Inside a robot's chassis tray, 344 mm wide between its side walls, a cross wall must tie the sides together and hold two rails; 100 are needed a year. Taking the middle of the wall's front face at the tray's floor as datum, M5 screws come through each side wall 15 mm behind it at heights 83 and 115, and the rails' undersides lie at height 183, 109 mm to either side, with an M5 screw each, also 15 mm behind; a water tank stands between the rails at that same height. The rails pull up with 350 N each in driving; when a front wheel strikes a kerb, its rail tips forward and presses down instead, with up to 800 N. A boiler leaves 3 mm free in front, a battery that lifts straight out begins 28 mm behind, and the wall carries panel sockets: M20 at height 160, 30 mm left and 143 mm right, and M16 at height 123, 143 mm right.

With 3 mm free in front, every flange has to point backward, and by less than 28 mm. A laser-cut web of 3.04 mm 5052 sheet with three flanges, each folded once, does that without welding.

The flanges are 23 mm deep, so the battery passes with 5 mm to spare. Two of them, 100 mm high, lie against the tray's sides. The third is a shelf 246 mm wide, which carries the rails and the front of the tank. The web stops short of the corners, so no two bends run into each other.

In driving each rail pulls up with 350 N, 13.5 mm from the web's middle. If 40 mm of shelf shares it, the stress is 350 x 13.5 / 62 mm³ = 76 MPa, against a yield of about 190 MPa. The kerb's 800 N press down at the shelf's front edge, only 4.6 mm from the web's middle, which gives 59 MPa.

All six screw holes are 6.4 mm, for M5 clinch nuts, so the screws go in from outside and above. The sockets get holes of 20.3 and 16.3 mm.

CAD program (OpenSCAD, mm):

```openscad
// Front wall. x points backward, y to the right and z up; the middle of its front face at the tray's floor lies at (-130, 0, 103.04).

$fn = 96;

SKIN = 3;
HALF_W = 178;
NOSE_Z = 280;
RAIL_Y = 109;
THICK = 3.04;
FLOOR_Z = 100;
CROSS_X = -130;
FLANGE = 23;
FLANGE_Z = [162, 262];
CROSS_SCREWS_Z = [186, 218];
CROSS_BOLT_X = -115;
SOCKET_THREAD = 16;
LARGE = 4;
THERMOSTAT = [-30, 263];  // heater sockets in the front wall: y, z
ELEMENT = [143, 263];
STRIP = [143, 226];
BIG = 1000;

RAIL_Z = NOSE_Z + 6.35;  // underside of the rails
WALL_Y = HALF_W - SKIN;  // outside of the chassis tray

CLINCH_HOLE = 6.4;
BED_Z = FLOOR_Z + THICK;
INNER_Y = WALL_Y - THICK;

// A rectangle from the origin, with a round corner there.
module round_corner(size, r) {
    hull() {
        translate([r, r]) circle(r);
        translate([r, 0]) square([size.x - r, size.y]);
        translate([0, r]) square([size.x, size.y - r]);
    }
}

// The section of a bent strip: its outer corner is at the origin, its legs run along +x and +y.
module bent(size, t) {
    difference() {
        round_corner(size, 2 * t);
        translate([t, t]) round_corner(size, t);
    }
}

module web() {
    half = INNER_Y - 2 * THICK - 0.5;
    bottom = BED_Z + 1;
    top = RAIL_Z - 2 * THICK - 0.5;
    translate([CROSS_X, 0, 0])
        rotate([90, 0, 90])
            linear_extrude(THICK)
                offset(r = 3) offset(delta = -3)
                    translate([-half, bottom]) square([2 * half, top - bottom]);
}

// Flanges for the tray's walls.
module flanges() {
    translate([0, 0, FLANGE_Z[0]])
        linear_extrude(FLANGE_Z[1] - FLANGE_Z[0])
            for (side = [0, 1])
                mirror([0, side])
                    translate([CROSS_X, -INNER_Y]) bent([FLANGE, INNER_Y], THICK);
}

// A shelf for the rails and the tank.
module shelf() {
    rotate([90, 0, 0])
        linear_extrude(2 * (RAIL_Y + 14), center = true)
            translate([CROSS_X, RAIL_Z])
                mirror([0, 1]) bent([FLANGE, RAIL_Z - FLANGE_Z[1]], THICK);
}

module socket_hole(place, d) {
    translate([CROSS_X, place[0], place[1]])
        rotate([0, 90, 0]) cylinder(d = d, h = 8, center = true);
}

difference() {
    union() {
        web();
        flanges();
        shelf();
    }

    for (z = CROSS_SCREWS_Z)
        translate([CROSS_BOLT_X, 0, z])
            rotate([90, 0, 0]) cylinder(d = CLINCH_HOLE, h = 2 * BIG, center = true);

    for (side = [-1, 1])
        translate([CROSS_BOLT_X, side * RAIL_Y, RAIL_Z])
            cylinder(d = CLINCH_HOLE, h = 10, center = true);

    socket_hole(THERMOSTAT, SOCKET_THREAD + LARGE + 0.3);
    socket_hole(ELEMENT, SOCKET_THREAD + LARGE + 0.3);
    socket_hole(STRIP, SOCKET_THREAD + 0.3);
}
```
